Design the plate that carries the lettering on the front of a pole-mounted transformer. It is read from the ground and stays out in sun and rain.

- It is screwed to two level steel rails, each 192 mm long and 16 mm high, with their middles 106 mm apart. Between them is open air.
- Each rail is 4 mm thick and has two M4 threads, 176 mm apart.
- The screws are M4 x 6 with pan heads 8 mm across.
- Someone may lean a hand on its middle: 100 N.
- It can be replaced without touching the tank's paint.
- The ground colour is light, for dark lettering added later.
- 500 a year.

The M4 x 6 screw sets the thickness: with 4 mm of thread in the rail, at most 2 mm is left for the plate. I use 1.5 mm aluminium 5052-H32, which doesn't rust at a scratch or a hole's edge as painted steel would. A 100 N push across the 90 mm gap between the rails gives about 31 MPa, far below what this alloy bears.

The outline is 192 x 124 mm: as long as the rails, and covering both of them. Four holes of 4.5 mm lie on 176 x 106 mm, which leaves 8 to 9 mm from their centres to the edge and a little play for the welded rails. Corners are rounded to 3 mm so that they don't catch a glove.

It is laser cut, tumbled to take off the sharp edges, and painted white.

The model, in FreeCAD:

```python
"""Sign."""

import FreeCAD as App
import Part
from FreeCAD import Vector

CLEAR = {3: 3.4, 4: 4.5, 6: 6.6, 8: 9, 10: 11, 12: 13.5, 16: 18}
SIGN = (192, 124, 1.5)
SIGN_HOLES = (176, 106)
BOTH = (-1, 1)


def corners(spacing):
    return [(i * spacing[0] / 2, j * spacing[1] / 2) for i in BOTH for j in BOTH]


size = SIGN
holes = corners(SIGN_HOLES)
hole_d = CLEAR[4]
corner = 3

plate = Part.makeBox(*size, Vector(-size[0] / 2, -size[1] / 2, 0))
upright = [
    e for e in plate.Edges
    if abs(e.Vertexes[0].Z - e.Vertexes[1].Z) > size[2] / 2
]
plate = plate.makeFillet(corner, upright)

drills = [Part.makeCylinder(hole_d / 2, size[2] + 2, Vector(x, y, -1)) for x, y in holes]
result = plate.cut(drills)

Part.show(result)
```
